The pilot of a survey drone sees ahead through a small video camera hung under the nose. Design its bracket.

- Above: a level plastic face with two M3 threaded inserts, 11 mm apart across the aircraft.
- Camera: 28 mm wide, 16 mm deep, 25 mm high, 18 g. It has an M2 thread, 5 mm deep, in the middle of each side, on one level axis.
- The lens looks forward, about 7° down. The user must be able to change the tilt and lock it.
- The camera's front and rear corners must clear the bracket as it tilts.
- Screw heads must not snag on grass.
- Quantity: 100 a year.

Tilt about a level axis suggests a fork: two cheeks with the camera clamped between them by its own side threads. It is printed from PA12 powder as one block, 35 × 22 × 40 mm.

The gap is the camera's 28 mm, which leaves cheeks of 3.5 mm. The tilt axis lies 29 mm below the top, 16 mm under the fork's head, which is 13 mm thick. The camera body's corners swing on a radius of √(8² + 12.5²) = 14.84 mm, which leaves 1.16 mm. A 14 mm head would leave only 0.16 mm. That is too little: the M2 screws can shift 0.2 mm in their 2.4 mm holes, and a powder print can be 0.3 mm out. At 7° the camera would be well clear, but near 33°, where a corner stands straight above the axis, it could rub.

The M2 heads sit in 1.5 mm recesses and stand only 0.5 mm proud. That leaves 2 mm of cheek, and a 6 mm screw enters the camera by 4 of its 5 mm.

The two M3 screws go up through 6.2 mm counterbores in the head and clamp 4 mm of plastic, so they are hidden above the camera. The lower corners are rounded to 6 mm. Two 4 mm square eyes run through the head.

The model, in build123d:

```python
"""Camera bracket."""

from build123d import *

HIGH = (Align.CENTER, Align.CENTER, Align.MAX)
SIDES = (-1, 1)
CLEAR = {2: 2.4, 3: 3.4, 4: 4.5, 6: 6.6}
HEAD_D = 6
BRACKET, BRACKET_Y, BRACKET_HEAD, BRACKET_SEAT, BRACKET_EYE, BRACKET_EYE_AT = (35, 22, 40), -170, 13, 4, 4, (13, -4.5)
BRACKET_SCREWS = [(-5.5, BRACKET_Y), (5.5, BRACKET_Y)]
PILOT_W = 28
PILOT_DROP = 29
PILOT_SINK = 1.5

width, length, height = BRACKET
with BuildPart() as bracket:
    Box(*BRACKET, align=HIGH)
    fillet(bracket.edges().filter_by(Axis.X).group_by(Axis.Z)[0], 6)
    with Locations((0, 0, -BRACKET_HEAD)):
        Box(PILOT_W, length, height, align=HIGH, mode=Mode.SUBTRACT)
    with Locations(*[(side * BRACKET_EYE_AT[0], 0, BRACKET_EYE_AT[1]) for side in SIDES]):
        Box(BRACKET_EYE, length, BRACKET_EYE, mode=Mode.SUBTRACT)
    with Locations(*[Pos(x, 0, -BRACKET_HEAD) * Rot(180, 0, 0) for x, _ in BRACKET_SCREWS]):
        CounterBoreHole(CLEAR[3] / 2, HEAD_D / 2 + 0.1, BRACKET_HEAD - BRACKET_SEAT)
    with Locations(*[Pos(side * width / 2, 0, -PILOT_DROP) * Rot(0, side * 90, 0) for side in SIDES]):
        CounterBoreHole(CLEAR[2] / 2, 2.2, PILOT_SINK, 5)

result = bracket.part
```
